Each wheel of a small toy is a flat wooden disc, and this part fixes it to the axle. The datum is the wheel's inner face, with distances measured inward.

- Wheel: 75 mm in diameter and 2.5 mm thick, with two pilot holes on an 11.5 mm circle. It must run true.
- Screws: 2.3 x 7 mm, pan heads 4.4 mm in diameter, put in from this part's side. They need the wheel's full thickness.
- Axle: 2.0 mm, with its end at the datum. A straight knurl, 2.13 to 2.17 mm across, lies from 5 to 7 mm.
- The next piece on the axle butts on this one at 7 mm; this face sets the end play.
- A child presses it on by hand, against a table.
- Torque: 0.027 N m. Indoor use.
- 40,000 a year.

The part needs a broad seat for the wheel and a long bore for the axle, so it is a flange with a boss, moulded in acetal, which gives a little when the knurl bites.

The flange is 1.5 mm thick and 26 mm across, enough to hold the disc square. Its rim has 50 teeth of module 0.5, which mesh with nothing. Four 2.5 mm holes on the 11.5 mm circle let the screws through, and two are used. At 27 N mm each screw bears 27 / 11.5 = 2.3 N.

The boss brings the length to 7 mm. It is 4.5 mm in diameter at its root, with a 0.5 mm fillet, and leaves about 1.1 mm of wall at the tip, where the knurl grips. The bore is 2.02 mm, so the first 5 mm of axle slides in freely.

A gate stub would tilt the wheel, so the gate sits in a well 0.5 mm deep in the back, between two screw holes.

The part in FreeCAD (millimetres):

```python
"""Hub gear. A gear that meshes with nothing: it joins a wheel to the axle."""

import math
import FreeCAD as App
import Part
from FreeCAD import Vector

BORE_LEAD_IN = 0.3
DRAFT = 1  # degrees
AXLE_L = 100
AXLE_BORE = 2.02  # in the gears: they slide on the plain wire, and only the knurls' crests bite
END_PLAY = 0.5  # between the axle's bearing and the spacer beside it
COLLAR_L = 7  # that spacer, which butts on this part's boss at one end of the axle
SCREW_CIRCLE_D = 11.5
FAR_LUG_X = -35.5  # outer face of that bearing, from the axle's middle
MODULE = 0.5
PRESSURE_ANGLE = 20
BACKLASH = 0.1  # off the thickness of the teeth
TIP_CLEARANCE = 0.25  # modules, added to the depth of the tooth gaps
ROOT_R = 0.3 * MODULE
HUB_TEETH = 50
HUB_FACE = 1.5
HUB_L = AXLE_L / 2 + FAR_LUG_X - END_PLAY - COLLAR_L  # its boss reaches the next piece on the axle
HUB_HOLES = 4
HUB_HOLE_D = 2.5
BOSS_D = 4.5
BOSS_R = 0.5  # at its root
GATE_WELL = (2, 0.5)  # diameter and depth, in the hub's back: the gate's stub stays under the wheel's seat
GATE_WELL_SLOPE = 20  # degrees


def polar(radius, degrees):
    return Vector(radius * math.cos(math.radians(degrees)), radius * math.sin(math.radians(degrees)), 0)


def gear_outline(teeth, shift=0, addendum=1, mate_addendum=1, backlash=BACKLASH):
    """Involute teeth; the first one points along +x."""
    alpha, pitch_r = math.radians(PRESSURE_ANGLE), MODULE * teeth / 2
    base_r, tip_r, root_r = pitch_r * math.cos(alpha), pitch_r + MODULE * (addendum + shift), pitch_r - MODULE * (mate_addendum + TIP_CLEARANCE - shift)
    thickness = MODULE * (math.pi / 2 + 2 * shift * math.tan(alpha)) - backlash

    def half_angle(radius):
        angle = math.acos(base_r / radius)
        return math.degrees(thickness / (2 * pitch_r) + math.tan(alpha) - alpha - math.tan(angle) + angle)

    step = 360 / teeth
    flank = [polar(r, half_angle(r)) for r in (root_r, root_r + 0.4 * (tip_r - root_r), tip_r)]

    # root fillet, tangent to the root circle and to the flank's arc
    circle = Part.Arc(*flank).toShape().Curve
    flank_centre, fillet_r = circle.Center, root_r + ROOT_R
    d = flank_centre.Length
    turn = math.acos((d**2 + fillet_r**2 - (circle.Radius + ROOT_R) ** 2) / (2 * d * fillet_r))
    foot_angle = math.degrees(math.atan2(flank_centre.y, flank_centre.x) + turn)
    centre = polar(fillet_r, foot_angle)
    foot = polar(root_r, foot_angle)
    flank_start = centre + (flank_centre - centre).normalize() * ROOT_R
    fillet_middle = centre + (foot + flank_start - centre * 2).normalize() * ROOT_R

    upper = [foot, fillet_middle, flank_start, flank[1], flank[2]]
    lower = [Vector(p.x, -p.y, 0) for p in upper]
    tooth = [
        Part.Arc(*lower[:3]).toShape(),
        Part.Arc(*lower[2:]).toShape(),
        Part.Arc(lower[4], Vector(tip_r, 0, 0), upper[4]).toShape(),
        Part.Arc(upper[4], upper[3], upper[2]).toShape(),
        Part.Arc(upper[2], upper[1], upper[0]).toShape(),
        Part.Arc(foot, polar(root_r, step / 2), polar(root_r, step - foot_angle)).toShape(),
    ]
    edges = [edge.rotated(Vector(0, 0, 0), Vector(0, 0, 1), k * step) for k in range(teeth) for edge in tooth]
    return Part.Face(Part.Wire(Part.sortEdges(edges)[0]))


def boss_root(gear):
    return [e for e in gear.Edges if isinstance(e.Curve, Part.Circle) and math.isclose(e.Curve.Radius, BOSS_D / 2, abs_tol=1e-4)]


def shaft_bore(diameter, length):
    """The bore of a plastic piece that is pushed on a shaft, with a lead-in at both ends."""
    r = diameter / 2
    points = [(0, 0), (r + BORE_LEAD_IN, 0), (r, BORE_LEAD_IN), (r, length - BORE_LEAD_IN), (r + BORE_LEAD_IN, length), (0, length), (0, 0)]
    profile = Part.Face(Part.makePolygon([Vector(x, 0, z) for x, z in points]))
    return profile.revolve(Vector(0, 0, 0), Vector(0, 0, 1), 360)


HUB_GATE = polar(BOSS_D / 2 + BOSS_R, 180 / HUB_HOLES)  # beside the boss, between two screw holes

gear = gear_outline(HUB_TEETH).extrude(Vector(0, 0, HUB_FACE))
boss_l = HUB_L - HUB_FACE
boss = Part.makeCone(BOSS_D / 2, BOSS_D / 2 - boss_l * math.tan(math.radians(DRAFT)), boss_l, Vector(0, 0, HUB_FACE))
gear = gear.fuse(boss).removeSplitter()
gear = gear.makeFillet(BOSS_R, boss_root(gear))
for k in range(HUB_HOLES):
    gear = gear.cut(Part.makeCylinder(HUB_HOLE_D / 2, HUB_L, polar(SCREW_CIRCLE_D / 2, k * 360 / HUB_HOLES)))
gear = gear.cut(shaft_bore(AXLE_BORE, HUB_L))
well_r, well_depth = GATE_WELL[0] / 2, GATE_WELL[1]
gear = gear.cut(Part.makeCone(well_r, well_r - well_depth * math.tan(math.radians(GATE_WELL_SLOPE)), well_depth, HUB_GATE))

result = gear
Part.show(result)
```
